- Job: carry the rear wing tube where it passes through the foam side wall of a survey aircraft's payload bay. One on each wall, 3,000 a year.
- Datum: the tube's axis; distances aft and up from it, in mm.
- Tube: 14 in diameter, square to the wall. Another tube locates the wing, so this one must be free to move 0.6 forward and 0.6 aft, but not up or down.
- Wall: flat foam. Another plate covers it from 19 ahead of the axis forward; the bay ends 112 aft at this wall; its floor is 109 below. Its roof meets the wall 1 below the axis at the tube and 5 below at the aft end, in a corner of radius 4. A pocket in the roof makes room for an eye: it reaches 11.5 forward, aft and up from the axis.
- Load: about 130 N downward when the parachute opens. In a 2 g turn, about 30 N upward.
- The foam stands only about 0.2 MPa in shear.
- It may take no more than a few millimetres from the bay's width.

Foam alone would be crushed under a 14 mm tube, so a plate takes the load and hands it to a large glued area. A flat plate routed from 1.5 mm PC sheet needs no mould and hardly narrows the bay.

The eye is a slot, 14.1 high and 15.3 long. That holds the tube in height and gives it 0.6 mm each way. The tube bears on 14 x 1.5 mm: 130 N / 21 mm² = 6 MPa, about a tenth of what PC stands.

The wall ahead is taken, so the plate runs aft. It drops 46 mm below the axis and reaches 110 mm back. Four windows of 19 x 20 save weight, and about 31 cm² are left for the glue. That puts 0.04 MPa on the foam on average. The tube bears 45 mm ahead of the glue's middle, though, and the twist of 130 N x 45 mm adds about 0.07 MPa at the front edge. The foam there sees 0.11 MPa, a little over half its strength.

Either face can be glued, so the same piece fits both walls.

The model, in CadQuery:

```python
"""Rear stiffener."""

import cadquery as cq

SHEET = 1.5
GLUE = 0.1
SPAR_FLOAT = 0.6


def seat(at, d, play=0):
    """A tube's seat, drawn out along x by its play each way."""
    sketch = cq.Workplane("XY").pushPoints([at])
    sketch = sketch.slot2D(d + 2 * play, d) if play else sketch.circle(d / 2)
    return sketch.extrude(SHEET)


plate = (
    cq.Workplane("XY")
    .polyline([(11, 11), (-11, 11), (-11, -46), (110, -46), (110, -10), (11, -10)])
    .close()
    .extrude(SHEET)
    .edges("|Z and (not >Y)")
    .fillet(2)
    .edges("|Z and >Y")
    .fillet(10)
)

windows = (
    cq.Workplane("XY", origin=(50, -28, 0))
    .rarray(28, 1, 4, 1)
    .rect(19, 20)
    .extrude(SHEET)
    .edges("|Z")
    .fillet(3)
)

result = plate.cut(seat((0, 0), 14 + GLUE, SPAR_FLOAT)).cut(windows)
```
